Design the inboard half of a walking robot's left thigh; 100 a year, indoors. Datum: the hip axis, x to the robot's left, y back, z up.

The hip drive's output face is at x = −22 and looks left: 36 mm spigot, six M6 on a 54 mm circle, 8 mm dowel at y = 27. It gives 250 N m. The knee axis is at z = −385, with a spherical bearing (22 mm outer ring, 7 wide) centred on x = −15 and loaded with 5 kN along the thigh.

The outboard plate's inner face is at x = 11.5. It has M6 holes at (y, z) = (−30, −76), (−26, −170), (−23, −245), (−19, −333), and 5 mm dowels, 15 mm of each on your side, at (−29, −98) and (−20, −312). Cover posts of 7.6 mm cross at (−28, −124) and (−21, −290).

Between x = −10 and 10, a crank sweeps 58 mm round the hip and a link moves behind y = 6.

Two jobs meet here: a flat plate from hip to knee, and a bridge to the outboard plate that misses crank and link. I mill both in one piece from 7075 plate, so no joint lies between them.

The plate is 11 mm thick, from x = −22 to −11, and tapers from 44 mm radius at the hip to 24 at the knee. The bridge is a rib along the front edge, 20 to 16 mm wide, that rises to x = 11.5. Its top end stays 70 mm from the hip axis, clear of the crank's 58. It holds the M6 threads, the dowel holes and the 8.2 mm holes for the posts.

The M6 heads at the hip are sunk, out of the crank's way. The knee bearing sits 7.5 mm deep against a 3.5 mm lip. Three slots lighten the plate. At the lowest one, where a post's hole also cuts it, the plate alone, without rib or partner, would see a nominal 60 MPa or so at 250 N m.

The part in build123d (millimetres):

```python
"""Left inner thigh frame."""

import math
from collections import namedtuple
from build123d import *

X, Y, Z = Vector(1, 0, 0), Vector(0, 1, 0), Vector(0, 0, 1)
THIGH = 385
Thread = namedtuple("Thread", "pitch clear sink head")
METRIC = {2.5: Thread(0.45, 2.9, 5.2, 4.5), 3: Thread(0.5, 3.4, 6.2, 5.5), 4: Thread(0.7, 4.5, 7.5, 7), 5: Thread(0.8, 5.5, 9.5, 8.5),
          6: Thread(1, 6.6, 11, 10), 8: Thread(1.25, 9, 15, 13), 10: Thread(1.5, 11, 18, 16)}
SUNK = 0.3  # a head lies this far under the face
SEAT = 0.02  # an N7 bore over 18 is so much under its bearing
LEAD_IN = 0.5  # the chamfer at a bore's mouth
BEARINGS = {"6800": (10, 19, 5), "6802": (15, 24, 5), "6900": (10, 22, 6), "688": (8, 16, 5), "GE12": (12, 22, 7)}
Driver = namedtuple("Driver", "name pad d screws mouth phases thermistor lead")
LEG_DRIVER = Driver("Leg driver board", "Leg heat pad", 76, ((-14, -30), (-14, 30), (20, -26), (20, 26)), 33,
                    {"A": (-28, -15), "B": (-31, 0), "C": (-28, 15)}, (-4, 33), 3)
Stack = namedtuple("Stack", "family face race hub back shoulder cap ring gear iron iron_end turns housing shield end "
                            "bearing rear shaft_bore tie tie_length lip pin driver")
LEG_STACK = Stack("Leg", 1.5, 4, 7, 17, 11.5, 19, 22, 35, 39, 54, 3, 59, 61.5, 71.5, "6802", 52.2, 8, 3, 35, 6, (4, 16), LEG_DRIVER)
Drive = namedtuple("Drive", "name d nose mount mount_circle out out_circle pin pilot bore race gear_d stator recess gap tie_circle lead_circle "
                            "stack gears ratio rated peak")
Gears = namedtuple("Gears", "module sun planet collar")
LARGE = Drive("Large", 124, 104, 5, 115, 6, 54, (8, 22), 36, 70, 100, 104, 118, 104, 88, 111, 96, LEG_STACK, Gears(1.2, 18, 27, 1.5), 25, 90, 250)
PITCH_SEAT = Plane((-22, 0, 0), (0, 1, 0), (1, 0, 0))  # from the hip
KNEE_BEARING_X = 15
THIGH_SCREWS = ((-30, -76), (-26, -170), (-23, -245), (-19, -333))
THIGH_PINS, THIGH_PIN = ((-29, -98), (-20, -312)), (5, 24)
THIGH_POSTS = ((-28, -124), (-21, -290))
SKETCH_PLANES = {"x": Plane.YZ, "y": Plane.XZ, "z": Plane.XY}
WAYS = {"x": X, "y": Y, "z": Z}


def polar(r, degrees):
    return r * math.cos(math.radians(degrees)), r * math.sin(math.radians(degrees))


def belt(*wheels):
    """The face inside a belt that runs anticlockwise round circles (u, v, r); a negative r is a hollow corner."""
    normals, edges = [], []
    for a, b in zip(wheels, wheels[1:] + wheels[:1]):
        normals.append(math.atan2(b[1] - a[1], b[0] - a[0]) - math.acos(round((a[2] - b[2]) / math.dist(a[:2], b[:2]), 12)))
    on = lambda w, t: Vector(w[0] + w[2] * math.cos(t), w[1] + w[2] * math.sin(t))
    for k, w in enumerate(wheels):
        t0, t1 = normals[k - 1], normals[k]
        if w[2]:
            turn = (t1 - t0) % math.tau - (math.tau if w[2] < 0 else 0)
            edges.append(Edge.make_three_point_arc(on(w, t0), on(w, t0 + turn / 2), on(w, t1)))
        a, b = on(w, t1), on(wheels[(k + 1) % len(wheels)], t1)
        if (b - a).length > 1e-6:
            edges.append(Edge.make_line(a, b))
    return Face(Wire(edges))


def pad(axis, a, b, *faces, mode=Mode.ADD):
    """Extrudes sketches along an axis from a to b; their u and v are the other two axes in the order x, y, z."""
    extrude([Pos(WAYS[axis] * a) * (SKETCH_PLANES[axis] * f) for f in faces], b - a, dir=WAYS[axis], mode=mode)


def pocket(axis, a, b, *faces):
    pad(axis, a, b, *faces, mode=Mode.SUBTRACT)


def rod(at, way, d, length):
    return Solid.make_cylinder(d / 2, length, Plane(Vector(at), z_dir=Vector(way)))


def holes(points, way, d, depth):
    add([rod(p, way, d, depth) for p in points], mode=Mode.SUBTRACT)


def tapped(points, way, m, depth):
    """Blind threads, drilled three pitches deeper."""
    holes(points, way, m, depth)
    holes(points, way, m - METRIC[m].pitch, depth + 3 * METRIC[m].pitch)


def counterbored(points, way, m, depth, sink=True):
    holes(points, way, METRIC[m].clear, depth)
    if sink:
        holes(points, way, METRIC[m].sink, m + SUNK)


def reamed(points, way, d, depth):
    """Blind holes for dowels, drilled 1 deeper."""
    holes(points, way, d, depth)
    holes(points, way, d - 0.2, depth + 1)


def bored(at, way, d, depth, lead_in=True):
    """A seat, from its mouth."""
    holes([at], way, d, depth)
    if lead_in:
        add(Solid.make_cone(d / 2 + LEAD_IN, d / 2, LEAD_IN, Plane(Vector(at), z_dir=Vector(way))), mode=Mode.SUBTRACT)


def bolt_circle(seat, d, z=0, count=6, first=30):
    return [seat.from_local_coords((*polar(d / 2, first + k * 360 / count), z)) for k in range(count)]


def output_pin(size, seat, z):
    return seat.from_local_coords((size.out_circle / 2, 0, z))


def drive_output(size, seat, thickness, sink=True):
    """The bore for an output flange's pilot, its dowel's hole and the six screws."""
    bored(seat.origin, seat.z_dir, size.pilot, thickness)
    counterbored(bolt_circle(seat, size.out_circle, thickness), -seat.z_dir, size.out, thickness, sink)
    holes([output_pin(size, seat, 0)], seat.z_dir, size.pin[0], thickness)


def bearing_seat(number):
    outer = BEARINGS[number][1]
    return round(outer - (SEAT if outer > 18 else SEAT / 2), 2)


def knee_seat(face, way):
    """Bored from the face that looks at the shin, between the two plates, and away from it; the bearing stops on a lip."""
    _, across, width = BEARINGS["GE12"]
    bored((face, 0, -THIGH), X * way, bearing_seat("GE12"), KNEE_BEARING_X + width / 2 - abs(face))
    holes([(face, 0, -THIGH)], X * way, across - 2.5, 20)


def thigh_windows():
    return [belt((8, z, r), (6, z - 42, r - 2)) for z, r in ((-100, 15), (-185, 12), (-262, 9))]


x = PITCH_SEAT.origin.X
with BuildPart() as frame:
    pad("x", x, x + 11, belt((0, 0, 44), (-6, -THIGH + 55, 22), (0, -THIGH, 24)))
    pad("x", x + 11, 11.5, belt((-30, -74, 10), (-19, -THIGH + 50, 8)))
    pocket("x", x, x + 11, *thigh_windows())
    drive_output(LARGE, PITCH_SEAT, 11)
    knee_seat(x + 11, -1)
    tapped([(11.5, y, z) for y, z in THIGH_SCREWS], -X, 6, 13)
    reamed([(11.5, y, z) for y, z in THIGH_PINS], -X, THIGH_PIN[0], THIGH_PIN[1] - 9)
    holes([(x, y, z) for y, z in THIGH_POSTS], X, 8.2, 40)

result = frame.part
```
